A gas-operated vacuum valve sits on the outside of a spin coater's drum. Its front part comes off for cleaning, and the hoses inside the drum should stay connected when it does. This piece lies between the two.

Datum: the vacuum outlet's axis, y upward.

- Drum side: a flat with a 16 mm clearance hole on the axis and a 10 mm one at y = 16.
- Hose fittings: G1/8 with 6 mm of thread for vacuum, on the axis; M5 with 4 mm of thread for the pilot gas, at y = 16.
- Valve body, in front: 31.75 mm wide, from y = −15.9 to 22.2; a 7.8 mm vacuum opening on the axis and a 2 mm gas hole at y = 17.5.
- Four M4 screws on a 24 mm square pass through everything into the drum.
- Vacuum down to 0.9 bar below atmosphere, gas up to 4.8 bar; solvent vapour in the vacuum.
- Make 400 a year.

Two hoses must stay put while the valve in front is removed, so both fittings screw into this block from behind. Both joints to the body are O-rings in its front face.

It is milled from polypropylene, which stands the vapour, with the body's outline. Outline and sealing face are cut from one zero.

The vacuum fitting threads straight into the plastic, because suction only pulls it inward. The pilot fitting sees 4.8 bar on a short M5 thread, so it gets a brass insert 8 mm long.

That insert sets the thickness. Its hole is 9 mm deep, and 3.5 mm of floor remains for a small O-ring's seat, 12.5 mm in all. The 2 mm gas passage lies 1.5 mm above the insert's axis and opens into the space left over the insert.

Round the outlet, a groove of 12.42 mm inner diameter and 1.4 mm depth squeezes a 1.78 mm cord by 21%.

The part in OpenSCAD (millimetres):

```openscad
// Valve base. Carries the two hose fittings, so that body and cap come off for cleaning while the hoses stay on.

$fn = 96;
eps = 0.01;

VALVE_W = 31.75;
VALVE_H = 38.1;
VALVE_BASE_L = 12.5;
VALVE_HOLES = [24, 24];
INLET_BORE = 7;
PILOT_BORE = 2;
PILOT_Y = 16;
PASSAGE_Y = 17.5;
PORT_RING_SEAT = [5, 1.2];
RING = 12.42;  // O-ring 014: inner diameter
GROOVE = [2.4, 1.4];  // groove's width, and the squeezed height
G18 = 9.73;
PITCH = 0.907;  // of G18
CLEARANCE = 4.5;  // for M4
LARGE_FITTING = [G18, 6];  // push-in: thread, its length
INSERT_D = 6;  // brass, pressed in hot
INSERT_L = 8;

// A hole from z = 0 down.
module hole(d, depth) {
    translate([0, 0, -depth]) cylinder(d = d, h = depth + eps);
}

// Blind thread for a screw of that length: the tap goes 1.5 pitches further, its drill 3.
module tapped(d, length) {
    hole(d, length + 1.5 * PITCH);
    hole(round((d - PITCH) * 20) / 20, length + 3 * PITCH);
}

// The groove of an O-ring that seals against a face at z = 0.
module face_groove(inner, width, height) {
    rotate_extrude()
        translate([inner, -height]) square([width, height + eps]);
}

// The outline and the four screw holes that base, body and cap share.
module valve_block(length) {
    difference() {
        translate([0, (VALVE_H - VALVE_W) / 2, 0])
            linear_extrude(length)
                offset(r = 1) square([VALVE_W - 2, VALVE_H - 2], center = true);
        for (i = [-1, 1], j = [-1, 1])
            translate([i * VALVE_HOLES[0] / 2, j * VALVE_HOLES[1] / 2, length])
                hole(CLEARANCE, length + eps);
    }
}

difference() {
    valve_block(VALVE_BASE_L);

    // outlet
    rotate([180, 0, 0]) {
        tapped(LARGE_FITTING[0], LARGE_FITTING[1]);
        hole(INLET_BORE, VALVE_BASE_L + eps);
    }
    translate([0, 0, VALVE_BASE_L]) face_groove(RING / 2, GROOVE[0], GROOVE[1]);

    // pilot
    translate([0, PILOT_Y, 0]) rotate([180, 0, 0]) hole(INSERT_D, INSERT_L + 1);

    // passage
    translate([0, PASSAGE_Y, VALVE_BASE_L]) {
        hole(PILOT_BORE, VALVE_BASE_L - INSERT_L);
        hole(PORT_RING_SEAT[0], PORT_RING_SEAT[1]);
    }
}
```
